Six straight arms make up the disc of a portable antenna. This note covers the long conductor of one arm, between the plug that screws into the hub and the collar at the free end.

Measure from the face where it meets the plug. The plug's spigot goes 16 mm in; it is 6 mm across, with sharp knurled teeth standing to 6.25 mm over the first 8 mm. The teeth must bite, since all the signal passes through them. At the other end a collar with an 8.2 mm bore is bonded on, and its floor is at 272.5 mm.

People will pick up the whole antenna by one arm: 10 N across it at 267.5 mm, with no lasting bend. The arm is out in sun and rain. Make 1,200 a year.

Drawn 6061-T6 tube conducts well, is light and needs almost no work: sawn, faced to 272.5 mm, deburred, drilled at one end and clear anodised, with the socket left bare.

The outside is 8 mm, which leaves 0.1 mm all round for glue in the collar. The wall is 1 mm. A drawn bore can stray by 0.2 mm, too much for teeth that stand only 0.025 mm proud of the socket on each side. So the plug's end is drilled to 6.2 mm, 24 mm deep.

The worst section is where the spigot ends, in the drilled length: 10 N × 251.5 mm / 32.1 mm³ = 78 MPa, about a third of yield. The tube itself bends about 6 mm at the load and springs back. The ends have only 0.2 mm chamfers, because the wall is thin.

CAD program (build123d, mm):

```python
"""Arm tube."""

import math
from build123d import *

disc_r = 300  # to the end of a collar
drill_angle = 140
tube_d = 8
tube_bore = 6
glue_gap = 0.1  # a side
tube_spigot_d, tube_socket_len = 6, 24
tube_socket_d = tube_spigot_d + 2 * glue_gap  # drilled, since a drawn bore strays by 0.2
cap_floor = 1.5
thin_edge = 0.2  # on thin walls
plug_r = 26
arm_len = disc_r - cap_floor - plug_r


def sin(angle):
    return math.sin(math.radians(angle))


def cos(angle):
    return math.cos(math.radians(angle))


def tan(angle):
    return math.tan(math.radians(angle))


def polar(r, way):
    return r * cos(way), r * sin(way)


def drill_tip(d, angle=drill_angle):
    return d / 2 / tan(angle / 2)


def barrel(d, z0, z1, mode=Mode.ADD):
    """A plain diameter along z."""
    with Locations((0, 0, (z0 + z1) / 2)):
        Cylinder(d / 2, abs(z1 - z0), mode=mode)


def bore(d, z0, z1):
    barrel(d, z0, z1, Mode.SUBTRACT)


def blind_hole(d, depth, angle=drill_angle):
    """Drilled toward -z from each current location, ending in the drill's point."""
    bore(d, 0, -depth)
    with Locations((0, 0, -depth - drill_tip(d, angle) / 2)):
        Cone(0, d / 2, drill_tip(d, angle), mode=Mode.SUBTRACT)


def rims(builder, *places):
    """The circular edges round the z axis at the given (diameter, height) pairs."""
    circles = builder.edges().filter_by(GeomType.CIRCLE)
    return [e for e in circles for d, z in places if abs(2 * e.radius - d) < 1e-3 and (e.arc_center - Vector(0, 0, z)).length < 1e-3]


def from_above(r, at_ways, z):
    return [Pos(*polar(r, way), z) for way in at_ways]


def from_below(r, at_ways, z):
    return [place * Rot(180, 0, 0) for place in from_above(r, at_ways, z)]


def socketed_tube(builder, length):
    """A length of tube with the socket for a bonded spigot at z = 0."""
    barrel(tube_d, 0, length)
    bore(tube_bore, 0, length)
    with Locations(*from_below(0, [0], 0)):
        blind_hole(tube_socket_d, tube_socket_len)
    chamfer(rims(builder, (tube_d, 0), (tube_socket_d, 0), (tube_d, length), (tube_bore, length)), thin_edge)


with BuildPart() as tube:
    socketed_tube(tube, arm_len)

result = tube.part
```
